80,000 of these are needed a year, to give a small indoor robot car its grip; each makes a wheel about 80 mm across. It sits without glue on a plastic hub 15 mm wide, whose seat is 46 mm across and 10.2 mm wide, centred on the hub's middle plane. Lips 2 mm thick at the edge, 52 mm across outboard and 49.5 mm inboard, bound the seat, and four half-round keys, 2.4 mm across and 90 degrees apart, stand 1.2 mm above it. A fixed plate lies 13 mm inboard of the middle plane, and screw heads on it, 22 mm from the axle, stand 2.4 mm nearer. The tyre carries 6 N, pulls with up to 2 N, skids whenever the car turns on the spot, and takes up to 4.8 N sideways.

Without glue, the tyre must hold by its own stretch. I mould it in natural rubber of 70 Shore A with a 44.8 mm bore, 1.2 mm under the seat. It stretches by a tenth to pass the smaller lip. Recesses at its sides take the lips, and four grooves take the keys.

The tread is two rows of 40 fins, 10 mm tall, staggered by half a pitch. Each fin spans 5.3 degrees at the middle plane, and the next one starts 4.5 degrees on. Rubber therefore always meets the floor there, and the rows join and brace each other against folding. The tread falls from 80 mm at the middle to 78.5 toward the sides, which keeps the load on the braced part.

Compression moulding suits this shape: the mould parts between the rows, and the fins taper by 2.5 degrees toward each side. The tyre is 17 mm wide and clears the screw heads by 2.1 mm.

CAD program (FreeCAD, mm):

```python
"""Tyre."""

import math

import FreeCAD as App
import Part
from FreeCAD import Vector

WHEEL_D = 80
HUB_W = 15
OUTER_LIP_D, INNER_LIP_D, LIP_ROUND = 52, 49.5, 1
LIP_T, LIP_ROOT = 2, 2.4  # thickness at the edge and at the seat
SEAT_D = 46
KEYS, KEY_D = 4, 2.4  # half-round keys across the seat drive the tyre
TYRE_W, RING_D = 17, 60
FINS = 40  # in each of two rows
FIN_ANGLE, FIN_DRAFT = 5.3, 2.5  # degrees that a fin spans at the middle plane, where the rows overlap and brace each other, and its taper to the side
SHOULDER_D, SHOULDER_W, SHOULDER_R = 78.5, 14, 2
STRETCH = 1.2  # bore and recesses are moulded so much smaller than the hub, and are drawn unstretched
TYRE_EDGE = 0.6

O, Z = Vector(0, 0, 0), Vector(0, 0, 1)


def turned(points):
    """Solid of revolution about Z from a closed profile of (radius, z) points."""
    profile = Part.makePolygon([Vector(r, 0, z) for r, z in points + points[:1]])
    return Part.Face(profile).revolve(O, Z, 360)


side, lip, root = TYRE_W / 2, HUB_W / 2 - LIP_T, HUB_W / 2 - LIP_ROOT
bore, mouth = (SEAT_D - STRETCH) / 2, HUB_W / 2 - LIP_ROUND

half_angle = math.radians(FIN_ANGLE / 2)
fin_x, fin_y = WHEEL_D * math.cos(half_angle), WHEEL_D * math.sin(half_angle)
envelope = turned([(RING_D / 2, 0), (WHEEL_D / 2, 0), (SHOULDER_D / 2, SHOULDER_W / 2), (RING_D / 2, side)])
shoulder = [
    e for e in envelope.Edges
    if isinstance(e.Curve, Part.Circle) and abs(e.Curve.Radius - SHOULDER_D / 2) < 1e-6
]
envelope = envelope.makeFillet(SHOULDER_R, shoulder)
envelope = envelope.rotated(O, Z, 180)  # keeps the seam clear of the fin

# a wedge pushed outwards as it rises, so that both flanks get their draft
wedge = Part.Face(Part.makePolygon([O, Vector(fin_x, -fin_y, 0), Vector(fin_x, fin_y, 0), O]))
shift = side * math.tan(math.radians(FIN_DRAFT)) / math.sin(half_angle)
fin = wedge.extrude(Vector(shift, 0, side)).common(envelope)

# ring, recessed at each side for the hub's lips
outboard, inboard = (
    [(bore, s * root), ((d - STRETCH) / 2, s * lip), ((d - STRETCH) / 2, s * mouth), (d / 2 + TYRE_EDGE, s * side), (RING_D / 2, s * side)]
    for s, d in ((1, OUTER_LIP_D), (-1, INNER_LIP_D))
)
key = Part.makeCylinder(KEY_D / 2, TYRE_W, Vector(SEAT_D / 2, 0, -side))
keys = [key.rotated(O, Z, i * 360 / KEYS) for i in range(KEYS)]
tyre = turned(inboard + outboard[::-1]).cut(keys)

# two rows of fins, staggered by half a pitch
other_fin = fin.mirror(O, Z).rotated(O, Z, 180 / FINS)
fins = [f.rotated(O, Z, i * 360 / FINS) for f in (fin, other_fin) for i in range(FINS)]
tyre = tyre.multiFuse(fins).removeSplitter()

result = tyre
Part.show(result)
```
